- Base of a benchtop microplate washer. It carries all the machinery on four feet; one person lifts the whole, at most 13 kg. 1,500 a year.
- Millimetres from the middle of the machine's front edge: x right, y back.
- Room inside the shell: x ±169, y 3 to 449, corners R7.
- M3 from above: carrier rail, eight at 25 pitch about (-8.5, 197); home sensor (91, 223/242); circuit board (25/90/155, 251/321).
- M5 stops (-114/97, 186.5); M4 earth (-5, 420).
- M3 feet (±150, 45/400).
- M4 from below: pillars (±150, 202/422); rear panel (±40/±120, 434.5); splash wall (-21, 330/416); pumps (-149/-107, 296/364), (-87/-45, 324/392).
- M3 from below: supply (26/131, 341/418); tower (-43/-12, 254/302); valve stand (-98.5/-74.5, 261); motor (-150/-126, 220); idler (108/132, 220), adjustable ±3 in x.
- Deck, 3.5 mm screws: (0/±125, 16/160).
- The board needs air; pumps and valves may leak.

Everything bolts to one level, so a flat plate is enough: laser-cut DC01, 335 x 438.5 mm, tapped and zinc plated. It needs no bends and no casting tools.

**Thickness.** With all 128 N in the middle between the rows of feet, 355 mm apart, 3 mm steel sags 128 x 355³ / (48 x 200,000 x 754) = 0.8 mm. A 2 mm plate would sag 2.7 mm under the drive. A 5 mm plate would add 2.3 kg to what one person carries.

**Holes.** What is screwed on from above gets threads in the plate, as do the feet and the earth stud; 3 mm gives M3 six turns. What stands on the plate and is fastened from below gets plain holes, 4.5 mm for M4 and 3.4 mm for M3. The idler's two holes are slots 9.4 mm long, which gives its screws 6 mm of travel to tighten the belt.

**Slots.** Ten slots of 44 x 4 mm let air in under the board. Seven at the pumps and three at the valves let a leak run out onto the bench instead of pooling.

The corners are R7, to follow the shell.

The model, in build123d:

```python
"""Chassis."""

from build123d import *

WIDTH = 345
FOOT_H = 10
PILLARS = [(x, y) for x in (-150, 150) for y in (202, 422)]
DECK_BOSSES = [(x, y) for x in (-125, 0, 125) for y in (16, 160)]
FEET = [(x, y) for x in (-150, 150) for y in (45, 400)]
COVER_X = -86.5
SHEET, THIN = 3, 1.5
FLOOR = FOOT_H + SHEET
RAIL_PITCH = 25
CARRIAGE_L = 45.4
STROKE = (-155, 2)
SLIDE_X = 68
RAIL_Y = 197
RAIL_X = SLIDE_X + sum(STROKE) / 2
BRACKET_W = 48
FLAG_Y = 232.5
BELT_Y = 221
DRIVE_X, IDLER_X, IDLER_HALF, SPACER = -138, 120, 6, 10
STAND_Y = BELT_Y + IDLER_HALF + SPACER
STAND_HOLES = [(-12, -17), (12, -17)]
STOP_R, STOP_OFF, SENSOR_HOLES = 4.25, 10.5, (-9.5, 9.5)
CARRIER_STOPS = [(SLIDE_X + s + k * (CARRIAGE_L / 2 + STOP_R), RAIL_Y - STOP_OFF) for s, k in zip(STROKE, (-1, 1))]
SENSOR_X = SLIDE_X + BRACKET_W / 2 - 1
TOWER_FEET = [(x, y) for x in (-43, -12) for y in (254, 302)]
BACK_Y = 442
BACK_FOOT, BACK_FEET = 15, [(x, 434.5) for x in (-120, -40, 40, 120)]
SPLASH_X = -30
SPLASH_NUT_X = SPLASH_X + 9
SPLASH_FEET = [(SPLASH_NUT_X, y) for y in (330, 416)]
PUMPS = {"Liquid pump": (-128, 330), "Air pump": (-66, 358)}
PUMP_HOLES = [(x, y) for x in (-21, 21) for y in (-34, 34)]
MANIFOLD, MANIFOLD_SIZE = (-140, BACK_Y - 14, 55), (94, 28, 20)  # origin: middle of the top's left edge
BLOCK_FEET = [(COVER_X + x, 261) for x in (-12, 12)]
SUPPLY = (78.5, 379.5)
SUPPLY_HOLES = [(x, y) for x in (-52.5, 52.5) for y in (-38.5, 38.5)]
BOARD = (90, 286)
BOARD_HOLES = [(x, y) for x in (-65, 0, 65) for y in (-35, 35)]
EARTH = (-5, 420)
DOWN = (0, 0, -1)


def row(count, pitch, middle=0):
    return [middle + (k - (count - 1) / 2) * pitch for k in range(count)]


def moved(points, by):
    return [(x + by[0], y + by[1]) for x, y in points]


def bore(point, way, d, depth):
    return Solid.make_cylinder(d / 2, depth, Plane(point, z_dir=way))


def through_sheet(holes, t=SHEET):
    return [bore(point, way, d, t) for point, way, d in holes]


MOUNTS = [p for pump in PUMPS.values() for p in moved(PUMP_HOLES, pump)]
SUPPLY_SCREWS, POSTS = moved(SUPPLY_HOLES, SUPPLY), moved(BOARD_HOLES, BOARD)


def chassis_taps():
    m3 = [(x, RAIL_Y) for x in row(8, RAIL_PITCH, RAIL_X)] + [(SENSOR_X, FLAG_Y + y) for y in SENSOR_HOLES] + POSTS + FEET
    return [((*p, FLOOR), DOWN, d) for d, points in ((3, m3), (4, [EARTH]), (5, CARRIER_STOPS)) for p in points]


with BuildPart() as chassis:
    with BuildSketch(Plane.XY.offset(FOOT_H)):
        with Locations((0, 5)):
            RectangleRounded(WIDTH - 10, BACK_Y + THIN - 5, 7, align=(Align.CENTER, Align.MIN))
        for points, d in ((PILLARS + BACK_FEET + SPLASH_FEET + MOUNTS, 4.5), (DECK_BOSSES, 4), (SUPPLY_SCREWS + TOWER_FEET + BLOCK_FEET + moved(STAND_HOLES, (DRIVE_X, STAND_Y)), 3.4)):
            with Locations(*points):
                Circle(d / 2, mode=Mode.SUBTRACT)
        with Locations(*moved(STAND_HOLES, (IDLER_X, STAND_Y))):  # the idler slides to tighten the belt
            SlotOverall(9.4, 3.4, mode=Mode.SUBTRACT)
        with Locations(*[(x, BOARD[1]) for x in row(10, 12, BOARD[0])], *[(x, y) for middle, y in PUMPS.values() for x in row(3, 12, middle)], (SPLASH_X - 6, PUMPS["Air pump"][1])):
            SlotOverall(44, 4, 90, mode=Mode.SUBTRACT)  # air in, leaks out
        with Locations(*[(x, BACK_Y - BACK_FOOT - 5) for x in row(2, 54, MANIFOLD[0] + MANIFOLD_SIZE[0] / 2)], (COVER_X, RAIL_Y + 14)):
            SlotOverall(44, 4, mode=Mode.SUBTRACT)  # under the valves
    extrude(amount=SHEET)
    add(through_sheet(chassis_taps()), mode=Mode.SUBTRACT)

result = chassis.part
```
